A cargo drone's landing leg meets the body at a slant, and this part joins the two.
- Above: the flat, level underside of a 9 mm plate in 6061 aluminium.
- Below: a 7075 aluminium tube, 40 mm outside with a 0.8 mm wall. Its axis leans 35 degrees from upright and meets the plate's underside at the datum point.
- A hard landing brings about 110 N m of bending to the joint.
- The tube must stay attached even if its main joint lets go.
- Outdoor use, with wet grass and grit.
- 60 a year.

7075 tube doesn't take a fusion weld well, but 6061 does. So the sleeve is 6061: welded to the plate at one end and bonded round the leg at the other.

It starts as 44 x 38 mm tube, sawn at 35 degrees so that its end lies flat on the plate. From the mouth, 66 mm along the axis, a 40.3 mm bore runs 44 mm deep. That leaves 0.15 mm all round for epoxy. The bore stops 22 mm from the datum, clear of the mitre, which reaches 15.4 mm up the short side.

At 110 N m the bored wall sees about 45 MPa and the full tube at the weld about 30. As-welded 6061 yields near 110. The weld's toe will see more, so a landing test should watch it.

One 4.5 mm cross hole takes an M4 bolt, which keeps the leg on if the glue fails. Anodising waits until after welding.

The model, in build123d:

```python
"""Root sleeve, drawn mouth up: the origin is the datum point, z runs down the leg's axis, and the plate lies against the mitred end."""

import math
from build123d import *

def sin(degrees):
    return math.sin(math.radians(degrees))


def cos(degrees):
    return math.cos(math.radians(degrees))


M4_CLEAR = 4.5
LEAD_IN = 0.5
LEG_SLOPE = 35
SLEEVE_D, SLEEVE_ID, SLEEVE_BORE, SLEEVE_L, SLEEVE_SEAT, SLEEVE_BOLT = 44, 38, 40.3, 66, 22, 48
HANG = (Align.CENTER, Align.CENTER, Align.MAX)


def holes(points, d, plane=Plane.XY, length=400):
    """Through holes, square to the plane."""
    with Locations(plane), Locations(*points):
        Cylinder(d / 2, length, mode=Mode.SUBTRACT)


def bore(plane, d, depth, lead_in=LEAD_IN):
    """A flat-bottomed bore into the face that the plane lies on, with its lead-in chamfer."""
    with Locations(plane):
        Cylinder(d / 2, depth, align=HANG, mode=Mode.SUBTRACT)
        Cone(d / 2, d / 2 + lead_in, lead_in, align=HANG, mode=Mode.SUBTRACT)


mitre = LEG_SLOPE

with BuildPart() as part:
    with BuildSketch(Plane.XY.offset(SLEEVE_L)):
        Circle(SLEEVE_D / 2)
        Circle(SLEEVE_ID / 2, mode=Mode.SUBTRACT)
    extrude(amount=-SLEEVE_L - SLEEVE_D)
    split(bisect_by=Plane((0, 0, 0), z_dir=(-sin(mitre), 0, cos(mitre))))
    bore(Plane.XY.offset(SLEEVE_L), SLEEVE_BORE, SLEEVE_L - SLEEVE_SEAT)
    holes([(0, SLEEVE_BOLT)], M4_CLEAR, Plane.XZ)

result = part.part
```
